A vacuum gripper for 14 kg plastic boards hangs from a robot's tool face by a boom of 60 mm square aluminium tube with 6 mm walls, and this part joins the two. The tool face is 250 mm across, with a 125 mm pilot recess 7 mm deep, six M12 threads on a 200 mm circle and a 12 mm dowel, midway between two of the threads and 80 mm from the centre, that stands 10 mm out. The boom leaves the centre at 45° and leans straight away from the dowel. Gripper and board weigh about 30 kg together and hang some 250 mm out. The gripper must come back to the same position after it has been removed. 300 a year.

With 30 × 9.81 × 0.25 = 74 N m the load is small, so location and welding decide the shape. The boom is aluminium, and the plate is too: 6061-T6, turned from a sawn slice and welded to it.

It is 20 mm thick, over three times the boom's wall, which helps it stay flat under the weld. It also leaves room for a blind dowel hole, reamed 11 mm deep and drilled a little deeper.

A spigot of 124.96 mm, 6 mm long, centres it in the recess without touching its floor, and the dowel fixes its angle, so a removed gripper returns to its place.

At 236 mm across, it leaves 11 mm outside the six 13.5 mm holes. Cut at 45°, the boom covers about 60 × 85 mm in the middle and slopes away between two of the screws, so a key reaches every one.

CAD program (FreeCAD, mm):

```python
"""Tool plate."""

import math
import FreeCAD as App
import Part
from FreeCAD import Vector

SLIP = 0.04
CLEAR = {3: 3.4, 4: 4.5, 5: 5.5, 6: 6.6, 8: 9, 10: 11, 12: 13.5, 16: 17.5, 20: 22}
SPIGOT_H = 6
TOOL_BOLT_R = 100
TOOL_PILOT = 125
TOOL_PLATE_D, TOOL_PLATE_T, PLATE_DOWEL = 236, 20, [(0, 80)]


def polar(r, angle):
    return r * math.cos(math.radians(angle)), r * math.sin(math.radians(angle))


def circle_of(r, count, start=None):
    return [polar(r, (180 / count if start is None else start) + 360 * k / count) for k in range(count)]


def spun(corners):
    """The half section (r, z) revolved about z."""
    points = [Vector(r, 0, z) for r, z in corners]
    face = Part.Face(Part.makePolygon(points + points[:1]))
    return face.revolve(Vector(0, 0, 0), Vector(0, 0, 1), 360)


def reamed(d, depth):
    """A blind reamed hole that goes up from z = 0, with its drill point."""
    r, core, drilled = d / 2, (d - 0.3) / 2, depth + 2
    point = core * math.tan(math.radians(31))
    return spun([(0, 0), (r, 0), (r, depth), (core, depth), (core, drilled), (0, drilled + point)])


PLATE_BOLTS = circle_of(TOOL_BOLT_R, 6, 0)

# edge is the chamfer on every outer corner
edge = 1
spigot_r, plate_r = (TOOL_PILOT - SLIP) / 2, TOOL_PLATE_D / 2
plate = spun([
    (0, -SPIGOT_H),
    (spigot_r - edge, -SPIGOT_H),
    (spigot_r, -SPIGOT_H + edge),
    (spigot_r, 0),
    (plate_r - edge, 0),
    (plate_r, edge),
    (plate_r, TOOL_PLATE_T - edge),
    (plate_r - edge, TOOL_PLATE_T),
    (0, TOOL_PLATE_T),
])

holes = [Part.makeCylinder(CLEAR[12] / 2, TOOL_PLATE_T, Vector(x, y, 0)) for x, y in PLATE_BOLTS]
holes += [reamed(12, 11).translated(Vector(x, y, 0)) for x, y in PLATE_DOWEL]

result = plate.cut(holes)
Part.show(result)
```
